- Cools one transistor on the board of a mains supply and shields its live leads from fingers coming from above.
- Device: fully insulated TO-220, 10.2 wide and 4.7 thick, on a 0.3 pad. Its M3 screw is 18 above the board. The leads enter the board up to 8 in front of the mounting face.
- Loss: 1.5 W at most. Air at 55 °C moves past at about 0.25 m/s; keep the device under 130 °C.
- Board: 1.6 thick, with two 3.0 plated holes 20 apart, centred on the device and 0.76 behind the mounting face. They are earthed, and are the only support.
- Room: 28.4 above the board, 34 along it, 15 in front of the mounting face and 6 behind, as the supply's second sink stands back to back with this one. Up to 2.8 above the board, a board screw and its washer leave only 3.5 behind.
- Quantity: 8,000 a year, two per supply.

A folded strip is enough for 1.5 W. The web is 30 long and 28 high, and a flange 12 deep overall turns forward over the device. Both faces together give about (28 + 10.5) x 30 x 2 = 2,300 mm². I estimate 40 K/W, so the device runs 60 K above the air, near 115 °C; a test must confirm it.

The flange does a second job. It reaches 10.5 in front of the mounting face, past the leads at 8, so an earthed roof covers them.

The material is 1.52 aluminium 3003-H14, which bends at an inside radius equal to its thickness. Nickel plating lets the two tabs solder to the earthed holes. Each tab is 2.4 x 1.52, or 2.84 across its corners, and fits a 3.0 hole.

The 4.2 hole at 18 takes a clinch nut, since the sheet is thin for an M3 thread. At 8,000 a year, a small progressive die makes sense.

The part in FreeCAD (millimetres):

```python
"""Heat sink."""

import math

import FreeCAD as App
import Part
from FreeCAD import Vector

CLINCH_HOLE = 4.2
SINK_T, SINK_L, SINK_H, SINK_FLANGE = 1.52, 30, 28, 12
SINK_BEND = SINK_T
SINK_HOLE_Z = 18
SINK_TABS, SINK_TAB_W = [(-10, SINK_T / 2), (10, SINK_T / 2)], 2.4
LEAD_L = 2.8

# Both bend radii share one centre
x0 = -SINK_L / 2
bend_y = -SINK_BEND
bend_z = SINK_H - SINK_T - SINK_BEND
outer = (SINK_BEND + SINK_T) * math.sqrt(0.5)
inner = SINK_BEND * math.sqrt(0.5)

p1 = Vector(x0, 0, 0)
p2 = Vector(x0, SINK_T, 0)
p3 = Vector(x0, SINK_T, bend_z)
p4 = Vector(x0, bend_y, SINK_H)
p5 = Vector(x0, SINK_T - SINK_FLANGE, SINK_H)
p6 = Vector(x0, SINK_T - SINK_FLANGE, SINK_H - SINK_T)
p7 = Vector(x0, bend_y, SINK_H - SINK_T)
p8 = Vector(x0, 0, bend_z)

profile = Part.Wire([
    Part.LineSegment(p1, p2).toShape(),
    Part.LineSegment(p2, p3).toShape(),
    Part.Arc(p3, Vector(x0, bend_y + outer, bend_z + outer), p4).toShape(),
    Part.LineSegment(p4, p5).toShape(),
    Part.LineSegment(p5, p6).toShape(),
    Part.LineSegment(p6, p7).toShape(),
    Part.Arc(p7, Vector(x0, bend_y + inner, bend_z + inner), p8).toShape(),
    Part.LineSegment(p8, p1).toShape(),
])
sink = Part.Face(profile).extrude(Vector(SINK_L, 0, 0))

tabs = [
    Part.makeBox(SINK_TAB_W, SINK_T, LEAD_L, Vector(x - SINK_TAB_W / 2, y - SINK_T / 2, -LEAD_L))
    for x, y in SINK_TABS
]
hole = Part.makeCylinder(
    CLINCH_HOLE / 2, 4 * SINK_T, Vector(0, -2 * SINK_T, SINK_HOLE_Z), Vector(0, 1, 0)
)

result = sink.multiFuse(tabs).cut(hole).removeSplitter()
Part.show(result)
```
